One at each end of a linear stage stops a runaway carriage, anchors the sealing band and holds the end plate. Heights are from the base's underside, lengths inwards from the base's end.

The bare floor is at 10, 62 wide and 10 thick, between walls 72 apart and 24 to 27 high. Rails start at 15, the magnet track at 30.3. The motor passes at height 20.2 and comes in to 16.5. A buffer 15 x 10 x 124 is centred at 57 high with its face at 22; it passes on 7,700 N. The covers' slot is 66 wide, their lips reach down to 65.5. The band lies at 70. Its clamp has two M3 screws, 50 apart, 4.5 in, and its tail, 20 wide, hangs 9 down at 2 in. The end plate's M3 screws are 69 apart, at 35 and 59. The block earths the band. 1,200 a year.

The hit comes 47 above the floor, so the block wants to tip outwards. An L resists that: an upright 12 thick and a toe reaching 29 in, under the motor. Four M5 screws in the toe sit 22.5 from the heel and take 7,700 × 47 / 22.5 / 4 = 4.0 kN of tension each.

The toe is 9 thick, 1.2 below the motor, and stops 1.3 short of the track. Beside the upright it sees 16,100 × 10.5 / 869 = 194 MPa. The 2 mm fillet raises that, so the skin may yield in a full crash; there is no height for more.

Ears 124 wide back the whole buffer, which sits in a groove 5 deep. Above them the block narrows to 64.4, to pass the covers' slot with 0.8 a side. A shallow pocket in the outer face takes the band's tail. It is milled from 6061 bar and left bare, as anodising would insulate the band.

CAD program (build123d, mm):

```python
"""End block."""

from typing import NamedTuple
from build123d import *

UP = (0, 0, 1)
RIGHT = (1, 0, 0)
HANGING = (Align.CENTER, Align.CENTER, Align.MAX)
PITCH = {2: 0.4, 3: 0.5, 4: 0.7, 5: 0.8, 6: 1}


class Holes(NamedTuple):
    """Like holes in a face that looks toward `out`."""
    at: list
    out: tuple
    d: float
    depth: float
    kind: str = "drill"  # or tap, ream
    blind: bool = False
    head: tuple = ()  # counterbore: diameter, depth
    sink: float = 0  # 90 degree countersink: diameter
    drilled: float = 0  # depth, where the core hole goes on as a passage

    @property
    def pilot(self):
        """Diameter and depth as drilled."""
        under = {"drill": 0, "ream": 0.2, "tap": PITCH.get(self.d)}[self.kind]
        return round(self.d - under, 2), self.drilled or self.depth + self.blind * under * (5 if self.kind == "ream" else 3)


def grid(xs, ys, zs):
    return [(x, y, z) for x in xs for y in ys for z in zs]


def row(count, pitch):
    return [(i - (count - 1) / 2) * pitch for i in range(count)]


def mirrored(half):
    return half + [(-u, *rest) for u, *rest in reversed(half)]


STROKE = 850
LENGTH = STROKE + 236
HEIGHT = 70
END_T = 3
END = LENGTH / 2 - END_T
FLOOR_Z = 10
SLOT_Y = 33
CLAMP_W = 15
CLAMP_YS = row(2, 50)
CLAMP_X = (LENGTH - CLAMP_W) / 2
TAIL_W = 20
TAIL_H = 9
END_YS, END_ZS = row(2, 69), (35, 59)
STOP_T, STOP_Y, STOP_EAR_Y, STOP_EAR_ZS, STOP_R = 12, SLOT_Y - 0.8, 62, (29, 63.5), 3.2  # end block
TOE_L, TOE_Z, TOE_R = 29, FLOOR_Z + 9, 2  # its toe reaches in under the motor
TAIL_ROOM_W, TAIL_ROOM_H, TAIL_ROOM_DEEP = TAIL_W + 4, TAIL_H + 4, 3.5
BUFFER_H = 10
BUFFER_SUNK = 5
BUFFER_Z = 57
STOP_END_HOLES = Holes(grid([0], END_YS, END_ZS), RIGHT, 3, STOP_T, "tap")
STOP_TOP_HOLES = Holes(grid([CLAMP_X - END], CLAMP_YS, [HEIGHT]), UP, 3, 8, "tap", True)
TOE_HOLES = Holes(grid([6.5 - TOE_L], row(4, 16), [TOE_Z]), UP, 5.5, TOE_Z - FLOOR_Z, head=(10, 5))
STOP_OUTLINE = mirrored([(STOP_Y, FLOOR_Z, 1), (STOP_Y, STOP_EAR_ZS[0], 2 * STOP_R), (STOP_EAR_Y, STOP_EAR_ZS[0], 1),
                         (STOP_EAR_Y, STOP_EAR_ZS[1], 1), (STOP_Y, STOP_EAR_ZS[1], STOP_R), (STOP_Y, HEIGHT, 0.5)])


def profile(corners):
    with BuildLine() as line:
        FilletPolyline([c[:2] for c in corners], radius=[c[2] for c in corners], close=True)
    return Face(Wire(line.edges()))


def drill(*patterns):
    for holes in patterns:
        with Locations([Plane(p, z_dir=holes.out) for p in holes.at]):
            for d, depth in filter(None, [(holes.d, holes.depth), holes.blind and holes.pilot, holes.head]):
                Cylinder(d / 2, depth, align=HANGING, mode=Mode.SUBTRACT)
            if holes.sink:
                Cone(0, holes.sink / 2, holes.sink / 2, align=HANGING, mode=Mode.SUBTRACT)


with BuildPart() as block:
    with BuildSketch(Plane.YZ):
        add(profile(STOP_OUTLINE))
    extrude(amount=-TOE_L)
    with BuildSketch(Plane.XZ):
        add(profile([(-TOE_L, TOE_Z, 0), (-STOP_T, TOE_Z, TOE_R), (-STOP_T, HEIGHT, 0), (-TOE_L, HEIGHT, 0)]))
        with Locations((-STOP_T, BUFFER_Z)):
            Rectangle(2 * BUFFER_SUNK, BUFFER_H)
    extrude(amount=STOP_EAR_Y, both=True, mode=Mode.SUBTRACT)
    with BuildSketch(Plane.YZ):
        with Locations((0, HEIGHT)):
            RectangleRounded(TAIL_ROOM_W, 2 * TAIL_ROOM_H, STOP_R)
    extrude(amount=-TAIL_ROOM_DEEP, mode=Mode.SUBTRACT)
    drill(STOP_END_HOLES, STOP_TOP_HOLES, TOE_HOLES)

result = block.part
```
